A walking toy needs its left front leg, the piece that touches the floor. Seen from outside with the hip straight above the knee, the knee axis is the datum.

- Hip axis: 41 mm above the knee.
- Foot: the centre of its tip lies 61.1 below and 17.5 to the right.
- At both axes the leg turns on a sleeve 6.2 across, narrowing outward by 0.6 degrees a side. Between the shoulder behind and the peg head in front there are 4.6 mm.
- The links behind both axes end in round bosses 7.6 across, level with that shoulder. The bosses stand 1.6 mm off the link at the knee and 2.2 mm off the one at the hip.
- With the motor stalled and the foot blocked, the knee is pushed with 18 N and the foot with 7 N, in the plane of the leg.
- It slides on tables and is handled by children. 50,000 a year.

The leg should be light, stiff in its own plane and smooth to touch, so it is an ABS moulding shaped like a shallow tray: a 1.4 mm web with a 1.4 mm rim, 3.4 deep in all.

It is 13 mm wide at the knee, where the bending is greatest, and tapers to a rounded tip of 2.2 mm radius. At stall the moment there is up to 7 x 63.6 = 445 N mm, with the push square to the line from knee to foot. Even the two rims alone, beside the bore, see only about 445 / 49 = 9 MPa.

Both eyes are 4.2 mm long, which leaves 0.4 of end room, and their 6.4 bores follow the sleeves' taper. Round bosses bring them to that length. The rim reaches 1 mm behind the eyes, so the hip has a round recess, 8.6 across, that clears the boss behind it. A thin rib crosses the knee.

The model, in build123d:

```python
"""Left front leg."""

from math import acos, atan2, cos, degrees, dist, radians, sin, tan
from build123d import *

DRAFT = 1.0
DEEP_DRAFT = 0.6  # on tall walls
PLAY = 0.2  # between pieces that turn on each other
LEAD_IN = 0.3
THIGH = {"front": 41, "back": 43}
SHIN = {"front": 63.6, "back": 66.6}
KNEE_BEND = {"front": 16, "back": 12.2}
FOOT_R = {"front": 2.2, "back": 1.8}
KNEE_WIDTH = {"front": 13, "back": 12}
EYE_L = 4.2
EYE_D = 8.6
JOURNAL_D = 6.2  # knee and hip each turn on a sleeve round a peg, which takes a sideways pull on the foot
JOURNAL_BORE = JOURNAL_D + PLAY  # sleeve and bore have the same draft
SEAT_D = 7.6  # boss that a peg's shoulder stops on
LEG_T = 3.4
LEG_WEB = 1.4
LEG_RIM = 1.4
LEG_SKIRT = 1  # the rim stands this far behind the eyes
HIP_D = 11.4
KNEE_BOSS = 10


def polar(start, length, angle):
    return start[0] + length * cos(radians(angle)), start[1] + length * sin(radians(angle))


def heading(start, end):
    return degrees(atan2(end[1] - start[1], end[0] - start[0]))


def tapered(diameter, start, end, draft=DRAFT):
    """A round boss or cored hole from z = start to z = end, narrowing on the way."""
    way = 1 if end > start else -1
    return Solid.make_cone(diameter / 2, diameter / 2 - abs(end - start) * tan(radians(draft)), abs(end - start), Plane((0, 0, start), z_dir=(0, 0, way)))


def cored(diameter, mouth, end):
    """A deep hole that narrows from z = mouth to z = end, with a lead-in at its mouth."""
    lead_in = tapered(diameter + 2 * LEAD_IN, mouth, mouth + (end - mouth) * 0.4 / abs(end - mouth), 45)
    return tapered(diameter, mouth, end, DEEP_DRAFT).fuse(lead_in)


def leg_outline(face, inset=0.0):
    """The knee is the origin, the hip lies on +y; straight edges run from the knee's corners to the hip and the foot."""
    hip, foot = (0, THIGH[face]), polar((0, 0), SHIN[face], -90 - KNEE_BEND[face])
    corners = [polar((0, 0), side * (KNEE_WIDTH[face] / 2 - inset), -KNEE_BEND[face] / 2) for side in (1, -1)]

    def touching(centre, radius, corner, side):
        return polar(centre, radius, heading(centre, corner) + side * degrees(acos(radius / dist(centre, corner))))

    hip_r, foot_r = HIP_D / 2 - inset, max(FOOT_R[face] - inset, 0.6)
    top = [touching(hip, hip_r, corners[0], 1), touching(hip, hip_r, corners[1], -1)]
    toe = [touching(foot, foot_r, corners[0], -1), touching(foot, foot_r, corners[1], 1)]
    with BuildSketch() as outline:
        with BuildLine():
            Polyline(toe[0], corners[0], top[0])
            ThreePointArc(top[0], polar(hip, hip_r, 90), top[1])
            Polyline(top[1], corners[1], toe[1])
            ThreePointArc(toe[1], polar(foot, foot_r, -90 - KNEE_BEND[face]), toe[0])
        make_face()
        fillet([outline.vertices().sort_by_distance((*corner, 0))[0] for corner in corners], 4)
    return outline.sketch


def leg(face):
    web = LEG_T - LEG_SKIRT - LEG_WEB
    with BuildSketch(Plane.XY.offset(-LEG_SKIRT)) as recess:
        add(leg_outline(face, LEG_RIM))
        with Locations((0, THIGH[face])):
            Circle(HIP_D / 2 - 0.2, mode=Mode.SUBTRACT)
    with BuildPart() as blade:
        extrude(leg_outline(face).moved(Pos(0, 0, -LEG_SKIRT)), LEG_T, dir=(0, 0, 1), taper=DRAFT)
        fillet(blade.faces().sort_by(Axis.Z)[-1].edges(), 0.6)
        extrude(recess.sketch, LEG_SKIRT + web, dir=(0, 0, 1), taper=DRAFT, mode=Mode.SUBTRACT)
        add(tapered(EYE_D, web, 0))
        with BuildSketch(Plane.XY.offset(web)):  # rib across the knee
            Rectangle(KNEE_WIDTH[face] - LEG_RIM, 1, rotation=-KNEE_BEND[face] / 2)
        extrude(amount=-web + 0.2)
        with Locations((0, THIGH[face])):
            add(tapered(SEAT_D + 1, -LEG_SKIRT, 0), mode=Mode.SUBTRACT)
        with Locations((0, 0), (0, THIGH[face])):
            add(tapered(KNEE_BOSS, LEG_T - LEG_SKIRT, EYE_L))
            add(cored(JOURNAL_BORE, 0, EYE_L), mode=Mode.SUBTRACT)
    return blade.part


result = mirror(leg('front'), Plane.YZ)
```
